Three of these hold two aluminium cylinder covers exactly 20 mm apart and on one axis, in the drive of a wafer lifter; that makes 900 a year. They stand 21.5 mm from the drive's axis, inside a sheet cover of 26 mm inner radius. Each aluminium face has a 6 mm bore at that place, at least 3 mm deep, its mouth chamfered to 6.6 mm. An M4 screw runs through and clamps the stack with about 2 kN. The air inside pushes the covers apart with up to 226 N in all.

The part has to do two things, space and centre, so it is a tube with a shoulder and a pilot at each end. The pilots are 5.96 mm across and 2.5 mm long, short enough not to touch the bottom of a 3 mm bore. The 20 mm between the shoulders is the dimension that counts, and the second pilot is turned last, to that length.

The outside is 8 mm. It reaches 25.5 mm from the drive's axis, half a millimetre inside the sheet cover; 9 mm would touch it. The shoulder bears on the ring between 6.6 and 8 mm, 16 mm², so 2 kN presses the aluminium with 125 MPa, which 6061-T6 stands.

A 4.3 mm bore passes the screw and leaves the centring to the pilots. Free-cutting 303 stainless suits small turned parts in this number and needs no plating.

The model, in CadQuery:

```python
"""Post spacer."""

import cadquery as cq

LEAD = 0.3  # lead-in at bores and shaft ends
SLIP = 0.04  # play of a pilot in its bore
END_Z, END_T = -247, 21
BARREL_L = 32
SOCKET_H = 6
BARREL_Z = END_Z + END_T - SOCKET_H
ROD_COVER_Z = BARREL_Z + BARREL_L - SOCKET_H
POST_D = 8
PILOT_D = 6
PILOT_L = 2.5
SPACER_BORE = 4.3
PILOT_FIT = PILOT_D - SLIP

SPACER_L = ROD_COVER_Z - END_Z - END_T

post = cq.Workplane("XY").circle(POST_D / 2).extrude(SPACER_L)

spacer = (
    cq.Workplane("XY", origin=(0, 0, -PILOT_L))
    .circle(PILOT_FIT / 2)
    .extrude(SPACER_L + 2 * PILOT_L)
    .union(post)
    .faces(">Z")
    .workplane()
    .hole(SPACER_BORE)
    .faces("<Z or >Z")
    .edges()
    .chamfer(LEAD)
)

result = spacer
```
